One servo opens the cargo hooks of a drone, and it needs a mount under the fuselage tube, which is 80 mm across with a wall of only 1 mm. The servo's shaft runs parallel to the tube, 62 mm below its axis. Its case is 40 × 20 mm, centred 10 mm to the left of the shaft, and its flange has four holes on 48 × 10 mm. The same mount must hold a 5 mm stop pin, 24.1 mm to the right of the shaft and 0.8 mm below it, which a link rests against in a plane 18 to 21 mm in front of the flange's seat. The cargo presses that link on the pin with about 55 N, and the servo can react with 5 N m at its peak. In all, the cargo pushes the mount down, away from the tube, with about 85 N in the link's plane. The drone flies in rain; 60 mounts are made a year.

The pin and the shaft decide where the hook linkage locks, so they belong in one stiff piece. I mill it from a block of 6061.

A plate 5 mm thick takes the servo through a window of 40.8 × 20.8 mm, with four M3 threads round it. The pin is pressed into a reamed hole in the same plate and reaches 21 mm out, across the link's full thickness. The cargo's 55 N, 19.5 mm from the plate, bends it with only 90 MPa. The servo could do harm: if it drove shut against the pin, its 5 N m on a 14 mm crank, with the link's leverage, would press with about 400 N. That is 640 MPa, and a plain steel pin would bend. So I have the servo's shut position set 2° short of the pin at assembly, which leaves a gap of 0.4 mm between link and pin. The linkage is then still 6° past dead centre, and the cargo pushes it toward the pin when the power is off. With the power on, the servo holds that push itself: about 0.5 N m, a tenth of its peak.

The tube's 1 mm wall can't hold a point load well. The plate therefore runs into a curved shell, 3 mm thick, 29 mm long and covering 70° of the tube. It is bonded on over about 1,400 mm². The peak of 5 N m, taken at the tube's 40 mm radius, is 125 N, or 0.1 MPa of shear in the bond. As the shell covers only 70°, that shear also pushes it sideways, and the bond answers with up to 0.4 MPa of pull at one side edge. The cargo's 85 N acts 34 mm in front of the shell's middle, and pulls at its front edge with about 0.5 MPa. Together that is 0.9 MPa at one corner, where a structural epoxy holds well over 10 MPa. Two tapping screws place the bracket while the adhesive cures and back it up afterwards.

The part in CadQuery (millimetres):

```python
"""Servo bracket. Holds the hook servo under the spine, which is the fuselage tube.

Seen from the front, x is to the right, y up and z toward the viewer. The origin is on the tube's axis, level with the seat of the servo's flange.
"""

import math
import cadquery as cq

SPINE_D = 80
SPINE_R = SPINE_D / 2
RAIL = (106, -50)
CRANK_Z = -62
CRANK_R = 14
CRANK_LOCK = 8  # degrees past dead centre with the link on the stop pin; the servo's shut position is set to 6
LEVER = (20, 75)
LINK_W = 6
STOP_PIN = (5, 26)
MOUNT_T = 5
MOUNT_L = 29
MOUNT_SCREWS = (-112, -68)
SERVO = (40, 20, 36.7)
SERVO_HOLES = (48, 10)
SERVO_AXIS = 10
CLEAR = {3: 3.4, 4: 4.5, 5: 5.5}


def polar(r, angle, origin=(0, 0)):
    return origin[0] + r * math.cos(math.radians(angle)), origin[1] + r * math.sin(math.radians(angle))


def bearing(start, end):
    return math.degrees(math.atan2(end[1] - start[1], end[0] - start[0]))


def corners(width, length, y=0):
    return [(sx * width / 2, y + sy * length / 2) for sx in (-1, 1) for sy in (-1, 1)]


MOUNT_SCREW_Z = -MOUNT_L + 8


def lever_pin():
    return polar(*LEVER, RAIL)


def crank_pin():
    """With the link on the stop pin; the crank opens anticlockwise."""
    axis = (0, CRANK_Z)
    return polar(CRANK_R, bearing(axis, lever_pin()) - CRANK_LOCK, axis)


def stop_pin():
    along = bearing(crank_pin(), lever_pin())
    return polar((LINK_W + STOP_PIN[0]) / 2, along - 90, polar(9, along, crank_pin()))


def servo_holes():
    return [(SERVO_AXIS - SERVO[0] / 2 + x, CRANK_Z + y) for x, y in corners(*SERVO_HOLES)]


low, edge = CRANK_Z - 13.5, SPINE_R + 3

plate = (
    cq.Workplane("XY")
    .polyline([(-38, low), (19, low), (29, CRANK_Z - 3), (29, CRANK_Z + 6), polar(edge, -55), (0, 0), polar(edge, -125), (-38, CRANK_Z + 10)])
    .close()
    .extrude(-MOUNT_T)
)
opening = (
    cq.Workplane("XY", origin=(SERVO_AXIS - SERVO[0] / 2, CRANK_Z, 0))
    .rect(SERVO[0] + 0.8, SERVO[1] + 0.8)
    .extrude(-MOUNT_T)
    .edges("|Z")
    .fillet(1.6)
)
saddle = (
    cq.Workplane("XY")
    .lineTo(*polar(edge, -125))
    .threePointArc(polar(edge, -90), polar(edge, -55))
    .close()
    .extrude(-MOUNT_L)
)
spine = cq.Workplane("XY").circle(SPINE_R + 0.05).extrude(MOUNT_L, both=True)

bracket = (
    plate.cut(opening)
    .union(saddle)
    .cut(spine)
    .pushPoints(servo_holes())
    .hole(3, MOUNT_T)
    .pushPoints([stop_pin()])
    .hole(STOP_PIN[0] - 0.02, MOUNT_T)
)
for angle in MOUNT_SCREWS:
    radial = cq.Plane(origin=(0, 0, MOUNT_SCREW_Z), xDir=(0, 0, 1), normal=(*polar(1, angle), 0))
    bracket = bracket.cut(cq.Workplane(radial).circle(CLEAR[3] / 2).extrude(edge + 1))

result = bracket
```
